We need the rear half of an adjustable rack rail. It reaches forward from the rear post and clamps to a front rail, for racks 550 to 700 mm deep, measured from the front post's front face to the rear post's rear face. 2,000 a year.

Datum: the rear post's rear face, on the rack's centre line, at the unit's lower panel edge. Measure sideways to this rail's post, forward, and up, in mm. The post has M6 cage nuts 232.55 out, 5.95 and 37.7 up, which may be 1.6 off sideways. The panel outline ends 241.3 out and 43.65 up.

The front rail is an angle. Its web's outer face is 216.5 out and 42 high; its foot, 2 up, turns inwards to 186. From its web stand two M6 studs, 16 up, at 334 and 468 behind the front post's front face. Their nuts do the clamping.

The pair carries up to 53 N·m upright, plus a side push. It must conduct from rail to rack.

The rail copies the angle it clamps to, so the two nest: web against web, foot under foot. The studs clamp the webs, and the nested feet resist the side push together. It is S235, 2 mm, laser cut and bent.

The depth range fixes the lengths. A slot 7 mm wide and 444 mm long runs from 12 to 456 mm ahead of the post's face, and its ends stop the studs at 483 and 787 mm. That covers 550 to 700 mm with room for odd racks. The rail is 475 mm long, so even at 483 mm it ends 8 mm short of the front post's face. Both studs stay in the slot at every depth, 134 mm apart, and so keep the rail level.

The post flange has slots 10 x 7 mm for the rack's error in width. Its bend starts 5 mm above the foot's underside, so the two bends do not meet. Zinc without paint lets serrated nuts and washers bond it.

The part in CadQuery (millimetres):

```python
"""Left rear rail. Its flange lies behind the rear post, and y runs forward. The slot's ends stop the studs."""

import cadquery as cq

PANEL_W = 482.6
PANEL_H = 43.65
POST_X = 465.1 / 2
RAIL_HOLES = (5.95, 37.7)  # the outer holes of a unit, from a panel's lower edge
RACK_SLOT = (10, 7)  # for M6 screws in the rack's cage nuts; takes up the rack's tolerance in width
DEPTH_MIN = 483
DEPTH_MAX = 787
THICK = 2
SLIDE_X = 214.5
POST_Y = THICK
REAR_L = 475
RAIL_H = 42
RAIL_START = 6
RAIL_FOOT_X = 186
FLANGE_X = 223
STUD_D = 6
STUD_YS = (336, 470)
STUD_Z = 16
REAR_SLOT = 7


def rail_angle(x, z, length):
    """Angle with its web's inner face at x and its underside at z, from its post at y = 0. Face: EIA-310 post."""
    mid = THICK / 2
    neck = z + 2 * THICK + mid
    inner, outer = THICK, 2 * THICK  # bend radii

    web = (
        cq.Workplane("XZ", origin=(0, length, 0))
        .moveTo(RAIL_FOOT_X, z)
        .lineTo(x + THICK - outer, z)
        .tangentArcPoint((x + THICK, z + outer), relative=False)
        .lineTo(x + THICK, RAIL_H)
        .lineTo(x, RAIL_H)
        .lineTo(x, z + THICK + inner)
        .tangentArcPoint((x - inner, z + THICK), relative=False)
        .lineTo(RAIL_FOOT_X, z + THICK)
        .close()
        .extrude(length - RAIL_START)
    )
    bend = (
        cq.Workplane("XY", origin=(0, 0, neck))
        .moveTo(x, RAIL_START)
        .lineTo(x, outer - THICK)
        .tangentArcPoint((x + outer, -THICK), relative=False)
        .lineTo(FLANGE_X, -THICK)
        .lineTo(FLANGE_X, 0)
        .lineTo(x + THICK + inner, 0)
        .tangentArcPoint((x + THICK, inner), relative=False)
        .lineTo(x + THICK, RAIL_START)
        .close()
        .extrude(RAIL_H - neck)
    )
    flange = (
        cq.Workplane("XZ")
        .moveTo(FLANGE_X, 0)
        .rect(PANEL_W / 2 - FLANGE_X, PANEL_H, centered=False)
        .extrude(THICK)
        .edges("|Y")
        .fillet(mid)
    )
    slots = (
        cq.Workplane("XZ")
        .pushPoints([(POST_X, hole) for hole in RAIL_HOLES])
        .slot2D(*RACK_SLOT)
        .extrude(THICK)
    )
    return web.union(bend).union(flange.cut(slots))


near, far = POST_Y + DEPTH_MIN - STUD_YS[1], POST_Y + DEPTH_MAX - STUD_YS[0]
stud_slot = (
    cq.Workplane("YZ", origin=(SLIDE_X + THICK, 0, 0))
    .center((near + far) / 2, STUD_Z)
    .slot2D(far - near + STUD_D, REAR_SLOT)
    .extrude(THICK)
)

result = rail_angle(SLIDE_X + THICK, 0, REAR_L).cut(stud_slot)
```
